The rear cover of a servo drive is also its heat sink: six transistors give off 2.7 W each, in still air up to 40 °C, with any side up. Measure rearward from the joint with the housing; heights are from the axis. Places are given as (side, height), with the side positive to the right as seen from the housing.

- Housing outline: 86 mm square with corner channels, below a box 77.7 mm wide that reaches 67.4 mm up at two side rails. Between them its top is level at 64.8 mm, and a printed film 57 mm wide runs 22 mm on to the cover there.
- Four M4 screws at (24, 38), (-38, 24), (-24, -38), (38, -24); M3 threads at (±35.2, 63.4); 3 mm dowels 9 mm proud at (38, 24), (-38, -24).
- Power board: 78 mm round, with a tongue up to 46 mm wide that reaches 53.6 mm up; rear face at 14.65, holes for M3 at (±11.5, 15), (±22, -19), (0, 43). Transistor backs at 19.15. A 32-pin connector on its front, at height 50, is pushed home as the cover closes.
- Insulating pad between transistors and cover: 71 × 18 mm, centred at -4.7, 1.5 mm thick, to be squeezed to 1.05.
- Setting switches, 22 mm wide, worked from behind at height 59. They stand on a control board 70 mm wide, which has its top at height 56 and reaches 19 mm into the cover.

Stay within 45 mm of the joint. Annual need: 3000.

The heat should cross one wall only, so the transistors press on the inside of the back and the fins stand on its outside. A380 die casting makes both together.

The fins are separate blocks, most of them 5.6 × 10.3 mm, and 12.8 high, not long ribs. With the shaft level, air can then rise between them whichever side is up; with the cover facing down it has to leave sideways, and that position is to be tested. Gaps of about 2.5 mm at the roots open toward the tips with 4 degrees of draft. Overall depth is 36.1 mm.

The pad's squeeze decides how well heat passes. A raised pedestal for the pad and five posts for the board are therefore milled in one set-up, the pedestal to 20.2 mm and the posts to 14.65. Their difference sets the 1.05 mm, whatever the casting does. The post at height 43 backs the board near its upper edge.

Fins are left out or narrowed at the screws, and left out round a 24 × 5.6 mm window for the switches. The dowel sockets are 3.2 mm, loose enough to slide on.

The model, in CadQuery:

```python
"""Finned cover. z = 0 is the joint with the housing and rearward is -z; y is up from the shaft's axis."""

import math
import cadquery as cq

FRAME = 86  # NEMA 34
HALF = FRAME / 2
LOBE = 29  # from the axis to the walls of the corner channels
LOBE_R, CHANNEL_R = 4.5, 6
SCREW_ALONG, SCREW_OUT = 24, 38  # a long screw in its lobe
DRAFT = 1
CORE_DRAFT = 2.5
PIN_DRAFT = 3
STOCK = 0.5
ROOT_R = 0.8
FRONT_L, REAR_L, BRAKE_FLANGE_L, BRAKE_HOUSING_L = 19, 16, 17, 42.5
DRIVE_L, COVER_L, FIN_L = 12, 23.3, 12.8
SHEET, TOOTHED, RINGS = 0.5, 160, 9  # lamination thickness
ACTIVE_L = TOOTHED * SHEET
X_STACK = -FRONT_L
X_TEETH = X_STACK - RINGS * SHEET
X_TEETH_END = X_TEETH - ACTIVE_L
X_REAR = X_TEETH_END - RINGS * SHEET
X_BRAKE_FLANGE = X_REAR - REAR_L
X_BRAKE_HOUSING = X_BRAKE_FLANGE - BRAKE_FLANGE_L
X_DRIVE = X_BRAKE_HOUSING - BRAKE_HOUSING_L
X_COVER = X_DRIVE - DRIVE_L
X_BACK = X_COVER - COVER_L
CORED_L = 11
M3 = (3, 0.5)
CLEAR_M3, CLEAR_M4 = 3.4, 4.5
BOSS_D = 8
BOX_W = 77.74
BOX_FOOT = 43.8
BOX_TOP = 64.8
BOX_R = 4
NECK_R = 4.4
RAIL_TOP = 67.4
RAIL_FOOT = 30.6
RAIL_SCREW = (35.2, 63.4)
WALL = 2.3
COVER_CORE_DRAFT = 2
RAIL_BOSS_D = 6.4
DOWEL_PROUD = 9
DOWEL_CLEAR = 3.2
DOWEL_SOCKET = DOWEL_PROUD + 0.5
BACK_WALL, POST_D, POST_THREAD, POST_DRILL = 2.5, 6.5, 5.2, 6.3
FIN, FIN_R, FIN_DRAFT, FIN_PITCH, FIN_ROW = (5.6, 10.3), 1.4, 4, (8.1, 12.7), -0.6
OUTER_FIN = 37.5  # outer face of the last column
SWITCH_WINDOW = (24, 5.6)
CONTROL_TOP = 56
POSTS = [(side * x, y) for side in (-1, 1) for x, y in ((11.5, 15), (22, -19))] + [(0, 43)]  # the last takes the push of the board's connector
FET = (10.2, 9.2, 4.5)
FET_TAB = (6.4, 1.3)
FET_Y = -1.5
PAD, PAD_Y, PAD_SQUEEZE, PEDESTAL = (71, 18, 1.5), FET_Y - FET_TAB[0] / 2, 0.45, 0.6
X_POWER_BOARD = X_BACK + BACK_WALL + PEDESTAL + PAD[2] - PAD_SQUEEZE + FET[2]  # its back
TIE_SCREWS = [(-SCREW_ALONG, SCREW_OUT), (SCREW_OUT, SCREW_ALONG), (SCREW_ALONG, -SCREW_OUT), (-SCREW_OUT, -SCREW_ALONG)]
COVER_SCREWS = [(-x, y) for x, y in TIE_SCREWS]
DOWELS = TIE_SCREWS[1::2]
RAIL_SCREWS = [(side * RAIL_SCREW[0], RAIL_SCREW[1]) for side in (-1, 1)]
COVER_FLOOR = BACK_WALL - COVER_L
POST_TOP = X_POWER_BOARD - X_COVER
WINDOW_Y = CONTROL_TOP + 0.3 + SWITCH_WINDOW[1] / 2


def slope(degrees):
    return math.tan(math.radians(degrees))


def rounded(width, height, radius):
    return cq.Sketch().rect(width, height).vertices().fillet(radius)


def outline(side, z):
    """A symmetrical wire from the corners (x, y, radius) of its right side, bottom to top."""
    corners = side + [(-x, y, r) for x, y, r in side[::-1]]
    face = cq.Face.makeFromWires(cq.Wire.makePolygon([(x, y, z) for x, y, _ in corners], close=True))
    for x, y, r in corners:
        if r:
            corner = min(face.Vertices(), key=lambda v: math.dist(v.toTuple(), (x, y, z)))
            face = face.fillet2D(r, [corner])
    return face.outerWire()


def drafted(section, amount, angle):
    """The section drawn from z = 0 along the axis, narrowing as it goes."""
    ends = [outline(section(abs(z) * slope(angle)), z) for z in (0, amount)]
    return cq.Workplane(obj=cq.Solid.makeLoft(ends, True))


def frame_section(inset=0.0):
    """The square section with a channel at each corner, for the mounting bolts' key; its top is left open."""
    lobe, half = LOBE - inset, HALF - inset
    lobe_r, channel_r = LOBE_R - inset, CHANNEL_R + inset
    return [(lobe, -half, lobe_r), (lobe, -lobe, channel_r), (half, -lobe, lobe_r), (half, lobe, lobe_r), (lobe, lobe, channel_r)]


def neck_section(inset=0.0):
    """The frame's section, drawn up into a neck that flares under the box."""
    under, flare = BOX_FOOT + 0.2, LOBE + NECK_R + 1
    return frame_section(inset) + [
        (LOBE - inset, under + inset, NECK_R + inset),
        (flare - inset, under + inset, 0),
        (flare - inset, under + BOX_R - inset, 0),
    ]


def neck_room_section(inset=0.0):
    return frame_section(WALL + inset) + [(LOBE - WALL - inset, BOX_FOOT + BOX_R + WALL - inset, 0)]


def box_room_section(inset=0.0):
    x = BOX_W / 2 - WALL - inset
    return [(x, BOX_FOOT + WALL + inset, BOX_R - WALL + 0.5 - inset), (x, BOX_TOP - WALL - inset, 0)]


def neck_room():
    """Inside of the neck section, with a boss at each long screw and dowel."""
    room = drafted(neck_room_section, COVER_FLOOR, COVER_CORE_DRAFT)
    for x, y in COVER_SCREWS + DOWELS:
        boss_x = x + math.copysign(BOSS_D / 2, x)
        if y == SCREW_OUT:  # this one stands out from the neck's wall
            boss = cq.Workplane(origin=(boss_x, y, 0)).slot2D(2 * BOSS_D, BOSS_D)
        else:
            boss = cq.Workplane(origin=(boss_x, y + math.copysign(BOSS_D / 2, y), 0)).placeSketch(rounded(2 * BOSS_D, 2 * BOSS_D, BOSS_D / 2))
        room = room.cut(boss.extrude(COVER_FLOOR, taper=-COVER_CORE_DRAFT))
    return room


def box_room():
    """Inside of the box, with the rails' screw bosses in its upper corners."""
    bosses = cq.Workplane().pushPoints(RAIL_SCREWS).circle(RAIL_BOSS_D / 2).extrude(COVER_FLOOR, taper=-COVER_CORE_DRAFT)
    return drafted(box_room_section, COVER_FLOOR, COVER_CORE_DRAFT).cut(bosses)


def top_recess(start, end, draft):
    """What the die's top slide leaves free between the rails: a level seat for the film."""
    ends = []
    for z in (start, end):
        sink = abs(z - start) * slope(draft)
        foot, crest, top = RAIL_FOOT - sink, BOX_W / 2 - BOX_R - sink - 0.4, RAIL_TOP - sink + 0.1
        ends.append(
            cq.Workplane(origin=(0, 0, z))
            .moveTo(-foot, BOX_TOP)
            .lineTo(foot, BOX_TOP)
            .radiusArc((crest, top), BOX_R + 1)
            .lineTo(crest + 3, top + HALF)
            .lineTo(-crest - 3, top + HALF)
            .lineTo(-crest, top)
            .radiusArc((-foot, BOX_TOP), BOX_R + 1)
            .close()
            .val()
        )
    return cq.Workplane(obj=cq.Solid.makeLoft(ends, True))


def tapped(thread, depth, drill):
    """A blind thread from z = 0 downward, with its tap drill's point."""
    major, minor = thread[0] / 2, (thread[0] - thread[1]) / 2
    points = [(0, 0), (major, 0), (major, -depth), (minor, -depth), (minor, -drill), (0, -drill - minor * slope(20))]
    return cq.Workplane("XZ").polyline(points).close().revolve(360, (0, 0, 0), (0, 1, 0))


def dowel_hole(d, depth):
    points = [(0, 0), (d / 2, 0), (d / 2, -depth), (0, -depth - 0.5)]
    return cq.Workplane("XZ").polyline(points).close().revolve(360, (0, 0, 0), (0, 1, 0))


def fin_roots():
    """(x, from y, to y, width) of each fin. Rows count from the axis; screws and the switch window take the place of some."""
    shrink, roots = COVER_L * slope(DRAFT) + 0.1, []
    for row in range(-3, 6):
        y = FIN_ROW + row * FIN_PITCH[1]
        for column in range(-4, 5):
            x, low, high = column * FIN_PITCH[0], y - FIN[1] / 2, y + FIN[1] / 2
            if abs(column) == 4:
                inner = abs(x) - FIN[0] / 2
                if abs(row) <= 2:
                    outer = SCREW_OUT - BOSS_D / 2 if any(math.dist((x, y), screw) < BOSS_D for screw in COVER_SCREWS) else OUTER_FIN
                    roots.append((math.copysign((inner + outer) / 2, x), max(low, shrink - LOBE), min(high, LOBE - shrink), outer - inner))
                elif row == 4:  # flush with the box's side
                    outer = BOX_W / 2 - shrink
                    roots.append((math.copysign((inner + outer) / 2, x), low + 1.7, high - 1.5, outer - inner))
            elif not (row == 5 and abs(column) < 2 or any(math.dist((x, y), screw) < BOSS_D / 2 for screw in COVER_SCREWS)):
                roots.append((x, max(low, shrink - HALF + 1.2 * (abs(column) == 3)), min(high, BOX_TOP - 0.1), FIN[0]))
    return roots


def cover_core():
    """The hollow of box and neck, the switches' window, and the cored screw holes."""
    window = (
        cq.Workplane(origin=(0, WINDOW_Y, COVER_FLOOR))
        .placeSketch(rounded(*SWITCH_WINDOW, 1))
        .extrude(-BACK_WALL, taper=PIN_DRAFT)
    )
    pins = cq.Workplane().pushPoints(COVER_SCREWS).circle((CLEAR_M4 - 0.4) / 2).extrude(-CORED_L, taper=PIN_DRAFT)
    return box_room().union(neck_room()).union(window).union(pins)


def cover_casting():
    """z = 0 is the joint with the drive housing, where the die parts."""
    casting = (
        cq.Workplane(origin=(0, (BOX_FOOT + RAIL_TOP) / 2, 0))
        .placeSketch(rounded(BOX_W, RAIL_TOP - BOX_FOOT, BOX_R))
        .extrude(-COVER_L, taper=DRAFT)
        .union(drafted(neck_section, -COVER_L, DRAFT))
        .cut(top_recess(0, -COVER_L, DRAFT))
    )

    fins = cq.Workplane()
    for x, low, high, width in fin_roots():
        fins.add(
            cq.Workplane(origin=(x, (low + high) / 2, -COVER_L))
            .placeSketch(rounded(width, high - low, FIN_R))
            .extrude(-FIN_L, taper=FIN_DRAFT)
        )
    casting = casting.union(fins)

    back = max(
        (face for face in casting.faces("|Z").vals() if abs(face.Center().z + COVER_L) < 0.01),
        key=lambda face: face.Area(),
    )
    rim = back.outerWire()
    roots = [
        edge
        for root in back.innerWires()
        if all(rim.distance(side) > ROOT_R for side in root.Edges())
        for edge in root.Edges()
    ]
    casting = casting.newObject(roots).fillet(ROOT_R - 0.2)

    posts = (
        cq.Workplane(origin=(0, 0, POST_TOP + STOCK))
        .pushPoints(POSTS)
        .circle(POST_D / 2)
        .extrude(-(POST_TOP + 2 * STOCK - COVER_FLOOR), taper=-CORE_DRAFT)
    )
    pedestal = (
        cq.Workplane(origin=(0, PAD_Y, COVER_FLOOR))
        .placeSketch(rounded(PAD[0] + 1, PAD[1] + 1, 2))
        .extrude(PEDESTAL + STOCK, taper=10)  # the transistors' heat enters here
    )
    return casting.cut(cover_core()).union(posts).union(pedestal)


cover = (
    cover_casting()
    .cut(cq.Workplane(origin=(0, PAD_Y, COVER_FLOOR + PEDESTAL)).rect(PAD[0] + 2, PAD[1] + 2).extrude(STOCK))
    .cut(cq.Workplane(origin=(0, 0, POST_TOP)).pushPoints(POSTS).circle(POST_D / 2 + 0.2).extrude(STOCK))
)
for x, y in POSTS:
    cover = cover.cut(tapped(M3, POST_THREAD, POST_DRILL).translate((x, y, POST_TOP)))
cover = cover.cut(cq.Workplane().pushPoints(COVER_SCREWS).circle(CLEAR_M4 / 2).extrude(-COVER_L))
cover = cover.cut(cq.Workplane().pushPoints(RAIL_SCREWS).circle(CLEAR_M3 / 2).extrude(-COVER_L))
for x, y in DOWELS:
    cover = cover.cut(dowel_hole(DOWEL_CLEAR, DOWEL_SOCKET).translate((x, y, 0)))

result = cover
```
